Two steel rails locate the pallets beside our station, and their outer ends stick out where pallet trucks turn. Each end carries a welded, C-shaped guard that is open toward the aisle. This part is the guard's floor and closes the front of its lower jaw.

The rail is 80 mm wide with a flat top. The guard starts 28 mm before the rail's end and reaches 112 mm beyond it. Two upright side plates, 3 mm thick, stand on your part, flush with the rail's sides. They run 137 mm from the guard's start, and their lower jaw is 33 mm high. Their front lower corners are cut off by 4 mm.

Expect knocks from trucks and shoes. 800 a year.

Floor and front can be one sheet with one bend, which saves a weld along the edge that gets knocked. I use 3 mm S235, the same thickness as the side plates, so the welds join equal sections.

The floor is 140 mm long and 80 mm wide. It laps the rail by 28 mm for the weld and sits flush with its sides. At the front the sheet turns up to 36 mm, measured from its underside, which brings it level with the side plates' 33 mm jaw.

The inside of the upturned lip lies at 137 mm, right against the plates' ends. The bend has a 3 mm inside radius, and the plates' cut corners clear it. The blank is laser cut, and the bent piece is tumbled before welding because people brush past it.

The model, in build123d:

```python
"""Guard tray."""

import math
from build123d import *

RAIL = 80
GUARD_L = 140
GUARD_T = 3
GUARD_LIPS = (20, 36)


def strip(points, t, radius):
    """The section of a bent sheet, from the corners of its middle line; a third number is that bend's inside radius."""
    corners_, sides = [Vector(*p[:2]) for p in points], []
    ways = [(b - a).normalized() for a, b in zip(corners_, corners_[1:])]
    for side in (t / 2, -t / 2):
        left = [Vector(-w.Y, w.X) * side for w in ways]
        here, edges = corners_[0] + left[0], []
        for k in range(1, len(points) - 1):
            angle, r = math.radians(ways[k - 1].get_angle(ways[k])), (points[k][2] if points[k][2:] else radius) + t / 2
            start, end = (corners_[k] + w * (s * r * math.tan(angle / 2)) + n for w, s, n in ((ways[k - 1], -1, left[k - 1]), (ways[k], 1, left[k])))
            edges += [Edge.make_line(here, start)] if (start - here).length > 0.001 else []
            edges.append(Edge.make_tangent_arc(start, ways[k - 1], end))
            here = end
        sides.append([*edges, Edge.make_line(here, corners_[-1] + left[-1])])
    ends = [Edge.make_line(sides[0][0] @ 0, sides[1][0] @ 0), Edge.make_line(sides[0][-1] @ 1, sides[1][-1] @ 1)]
    return Face(Wire(sides[0] + ends + sides[1]))


def fold(points, t, radius, z0, z1, plane=Plane.XY):
    extrude(plane.offset(z0) * strip(points, t, radius), z1 - z0, dir=plane.z_dir)


SIDE = Plane((0, 0, 0), (1, 0, 0), (0, -1, 0))  # points are (x, z); heights run along -y
lip = GUARD_LIPS[1]
start = 0

with BuildPart() as part:
    fold([(start, GUARD_T / 2), (GUARD_L - GUARD_T / 2, GUARD_T / 2), (GUARD_L - GUARD_T / 2, lip)], GUARD_T, GUARD_T, -RAIL / 2, RAIL / 2, SIDE)

result = part.part
```
